Each side frame of a delivery robot is made of 30 x 20 mm steel tube with 1.5 mm walls and 2 mm outer corner radii, and at its upper rear corner a vertical tube meets a level one in the frame's plane, the 30 mm side lying in that plane. The corner's outside is an arc of 40 mm radius, and both tubes end square at the arc's ends. The level tube carries up to 125 N, 248 mm ahead of the upright; the corner is painted and in full view, and 400 are needed a year.

An outside radius of 40 mm leaves 10 mm inside and 25 mm on the centre line, less than the tube's 30 mm depth. A thin tube would crease there, and a mitre would lose the round corner. So the corner is a separate solid piece, milled from flat bar in S235, which welds to the tubes.

Its section repeats the tube's outline with 2 mm edge radii, so the joints can be dressed flush and vanish under the paint.

A spigot 8 mm long at each end, 26.6 x 16.6 mm, enters the tube's 27 x 17 mm bore with 0.2 mm all round. It places the tube and backs the weld. The tube is seam-welded, and the bead inside can stand higher than 0.2 mm and stop the spigot. So the designer of the two tubes is asked to have it filed flush, 10 mm deep, at each end that takes a spigot: 2 mm deeper than the spigot goes.

The moment is 125 N x 248 mm = 31 N m. The solid section has 3,000 mm³ and sees 10 MPa, or about 18 at its tight inside curve, while the tube beside it sees 28.

The model, in CadQuery:

```python
"""Elbow. The rear corner is too tight to bend in tube; origin at the centre of its arcs."""

import cadquery as cq

TUBE_WALL = 1.5
TUBE_R = 2
FRAME_W, FRAME_T = 30, 20
ELBOW_R = 40
SPIGOT_L, SPIGOT_STEP = 8, TUBE_WALL + 0.2  # the elbow's ends in the tubes


def rectangles(points, length, width, radius):
    return cq.Sketch().push(points).rect(length, width).reset().vertices().fillet(radius)


elbow = (
    cq.Workplane("XY")
    .placeSketch(rectangles([(FRAME_W / 2 - ELBOW_R, 0)], FRAME_W, FRAME_T, TUBE_R))
    .revolve(90, (0, 0, 0), (0, 1, 0))
)
# A spigot at each end places the tube and backs the weld; the tube's inner bead must first be filed flush
spigot = (
    cq.Workplane("XY")
    .placeSketch(rectangles([(FRAME_W / 2 - ELBOW_R, 0)], FRAME_W - 2 * SPIGOT_STEP, FRAME_T - 2 * SPIGOT_STEP, TUBE_R))
    .extrude(-SPIGOT_L)
)

result = elbow.union(spigot).union(spigot.mirror((1, 0, 1)))
```
